One of four corner posts of a luggage robot, 50 a year; the other three can share its section. Origin: steering axis, floor; x toward the rack's middle, y toward its end.

- Foot z147, y37-127, on a block 54 wide that runs on to y130: M8 from below at (±17,46), (±8,116); 10 mm ring dowels at (17,46), (-8,116), standing up 4.
- Top z1729: cap plug 44x40, 18 deep, centre y74; 4.2 screws through the x27 face at y66, 82, z1720.
- Five shelf brackets on the y37 face: M6 at x-6, 55 above and below z368, 686, 1004, 1322, 1640.
- On the x27 face, 4.8 tapping screws: y109 at z305, 705, 1105, 1505, 1687, 1720; y104.7 at z210.4, 1599.6; y61.6 at z167.3, 1642.7.
- Cable holes there, y106: 16 mm at z420, 12 mm at z1703.
- Inside the foot: 42 mm gearmotor at y76.5, up to z313.
- Emergency, at the foot: 2.1 kN along y, 230 N m, 2.5 kN pull.
- Rounded outer corner, for passengers.

The post is a long tube with screws on three sides and a motor inside, which suits an extrusion: 6063-T6, 54 x 90 mm, with 200 posts a year to share the die.

Walls are 2.5 mm and thicken only where screws bite. The inner wall is 5 mm from y 56 to 115, which still clears the motor by 1 mm. A pad 7 mm thick takes the brackets' M6 threads.

Four closed ports run the full length, and their feet are tapped M8, 33 deep. The rows lie 70 mm apart, so 230 N m pulls 230 / 0.07 / 2 = 1.6 kN on a screw, and the pull adds 0.6. Tightened to 20 N m, each holds about 14 kN, so the joint stays closed.

Two ports are opened to 10.1 mm for the ring dowels, which locate the post. The outer corner has a 33 mm radius.

The model, in FreeCAD:

```python
"""Post front right."""

import FreeCAD as App
import Part
from FreeCAD import Vector
from math import asin, cos, degrees, radians, sin

SPAN = 585
POST_W, POST_D, POST_R, POST_EDGE_R = 54, 90, 33, 2
POST_FOOT, POST_TOP = 147, 1729
SWIVEL_Y = 548
POST_Y = SPAN - SWIVEL_Y
POST_WALL, POST_PAD, PORT_D, PORT_TAP = 2.5, 7, 13, 33
INNER_WALL, INNER_WALL_Y = 5, (56, 115)  # thick enough for the 4.8 tapping screws
PORTS = [(-17, 46), (17, 46), (-8, 116), (8, 116)]
DOWELLED_PORTS = PORTS[::3]
RING_DOWEL_SEAT = 5
RING_DOWEL_WAY = 10.1
POST_CABLE_Y, POST_CABLE_Z, POST_CABLE_D = 654, 420, 16
CAP_SCREWS_Y = (66, 82)
CAP_SCREW_DROP = 9
SHELF_Z = [368 + 318 * k for k in range(5)]
FOOT_SCREW_X = 21
FOOT_SCREW_Z = 55
ARC_R = 90
DECK_Z, ARC_TOP = 145, 1575
ARC_LOW = DECK_Z + ARC_R
BAND_SCREW_Y = 18
BAND_SCREWS_Z = (305, 705, 1105, 1505)
CORNER_SCREW_R = 72
CORNER_SCREW_ANGLES = (20, 70)
DISPLAY_SCREWS_Z, DISPLAY_CABLE_Z, DISPLAY_CABLE_D = (1687, 1720), 1703, 12
CLEAR = {2: 2.4, 3: 3.4, 4: 4.5, 5: 5.5, 6: 6.6, 8: 9, 2.2: 2.6, 4.2: 4.6, 4.8: 5.3}
PILOT = {2.2: 1.7, 4.2: 3.4, 4.8: 3.9}
PITCH = {2: 0.4, 3: 0.5, 4: 0.7, 5: 0.8, 6: 1, 8: 1.25}
UP = Vector(0, 0, 1)
PLUS_X = Vector(1, 0, 0)
PLUS_Y = Vector(0, 1, 0)


def bores(points, along, d, depth):
    """Round holes of that depth, from each point along a direction."""
    return [Part.makeCylinder(d / 2, depth, Vector(*p), along) for p in points]


def tap_drill(size):
    return round(size - PITCH[size] + 0.001, 1)


def at_z(points, z):
    return [(x, y, z) for x, y in points]


def foot_point(x, y):
    return Vector(x, y, POST_FOOT)


def arc(x, y, r, start, end):
    """An arc around x, y from one angle to another, in degrees."""
    angles = [radians(a) for a in (start, (start + end) / 2, end)]
    return Part.Arc(*[foot_point(x + r * cos(a), y + r * sin(a)) for a in angles])


def outline_face(path):
    """The face within a closed path of points and arcs, joined by straight lines."""
    ends = [(p, p) if isinstance(p, Vector) else (p.StartPoint, p.EndPoint) for p in path]
    edges = []
    for i, p in enumerate(path):
        if not isinstance(p, Vector):
            edges.append(p.toShape())
        edges.append(Part.makeLine(ends[i][1], ends[(i + 1) % len(path)][0]))
    return Part.Face(Part.Wire(edges))


def discs(points, d):
    return [Part.Face(Part.Wire(Part.makeCircle(d / 2, foot_point(x, y)))) for x, y in points]


CORNER_SCREWS = [(CORNER_SCREW_R * cos(radians(a)), CORNER_SCREW_R * sin(radians(a))) for a in CORNER_SCREW_ANGLES]
BAND_SCREW_V = POST_Y + POST_D - BAND_SCREW_Y


def post_outline():
    side, back, r = POST_W / 2, POST_Y + POST_D, POST_EDGE_R
    return outline_face([
        arc(side - POST_R, back - POST_R, POST_R, 0, 90),
        arc(-side + r, back - r, r, 90, 180),
        arc(-side + r, POST_Y + r, r, 180, 270),
        arc(side - r, POST_Y + r, r, 270, 360),
    ])


def post_cavity():
    """The space inside the walls, around the screw ports and the pad."""
    side = POST_W / 2 - POST_WALL
    front, back = POST_Y + POST_WALL, POST_Y + POST_D - POST_WALL
    port_r, big_r, small_r = PORT_D / 2, POST_R - POST_WALL, 0.5
    (x0, y0), (x1, y1) = PORTS[:2]
    pad_x = POST_W / 2 - FOOT_SCREW_X + 3 - 18 / 2
    pad_y = POST_Y + POST_PAD
    inner_x = -POST_W / 2 + INNER_WALL
    cavity = outline_face([
        foot_point(pad_x, front),
        foot_point(pad_x, pad_y),
        arc(x1, y1, port_r, 180 + degrees(asin((y1 - pad_y) / port_r)), 0),
        foot_point(side, y1),
        arc(side - big_r, back - big_r, big_r, 0, 90),
        arc(-side + small_r, back - small_r, small_r, 90, 180),
        foot_point(-side, INNER_WALL_Y[1]),
        foot_point(inner_x, INNER_WALL_Y[1]),
        foot_point(inner_x, INNER_WALL_Y[0]),
        foot_point(-side, INNER_WALL_Y[0]),
        foot_point(-side, y0),
        arc(x0, y0, port_r, 180, -90),
    ])
    x, y = PORTS[2]
    web = Part.makePlane(PORT_D / 3, PORT_D / 2, foot_point(x - PORT_D / 6, y + PORT_D / 4))
    return cavity.cut([web] + discs(PORTS[2:], PORT_D))


def post_section(port_d):
    """The extrusion: four closed screw ports, a pad for the bracket screws and a thick inner wall."""
    return post_outline().cut(post_cavity().Faces + discs(PORTS, port_d))


def post_holes():
    """Holes before the post is mirrored, with the inner wall at -x and z from the floor: the brackets' threads, and in the inner wall pilots, the cap screws' holes and cable ways."""
    x = -POST_W / 2
    threads = [(POST_W / 2 - FOOT_SCREW_X, POST_Y, z + s * FOOT_SCREW_Z) for z in SHELF_Z for s in (-1, 1)]
    band = [(x, BAND_SCREW_V, z) for z in BAND_SCREWS_Z + DISPLAY_SCREWS_Z]
    arcs = [(x, POST_Y + y, z) for y, rise in CORNER_SCREWS for z in (ARC_LOW - rise, ARC_TOP + rise)]
    cap = [(x, y, POST_TOP - CAP_SCREW_DROP) for y in CAP_SCREWS_Y]
    wall = [
        (band + arcs, PILOT[4.8]),
        (cap, CLEAR[4.2]),
        ([(x, POST_CABLE_Y - SWIVEL_Y, POST_CABLE_Z)], POST_CABLE_D),
        ([(x, POST_CABLE_Y - SWIVEL_Y, DISPLAY_CABLE_Z)], DISPLAY_CABLE_D),
    ]
    return threads, wall


threads, wall = post_holes()
post = post_section(tap_drill(8)).extrude(UP * (POST_TOP - POST_FOOT))
post = post.cut(bores(at_z(PORTS, POST_FOOT), UP, 8, PORT_TAP))
post = post.cut(bores(at_z(DOWELLED_PORTS, POST_FOOT), UP, RING_DOWEL_WAY, RING_DOWEL_SEAT))
post = post.cut(bores(threads, PLUS_Y, 6, POST_PAD + 0.01))
post = post.cut([hole for points, d in wall for hole in bores(points, PLUS_X, d, INNER_WALL + 0.5)])

result = post.removeSplitter().mirror(Vector(0, 0, 0), PLUS_X)
Part.show(result)
```
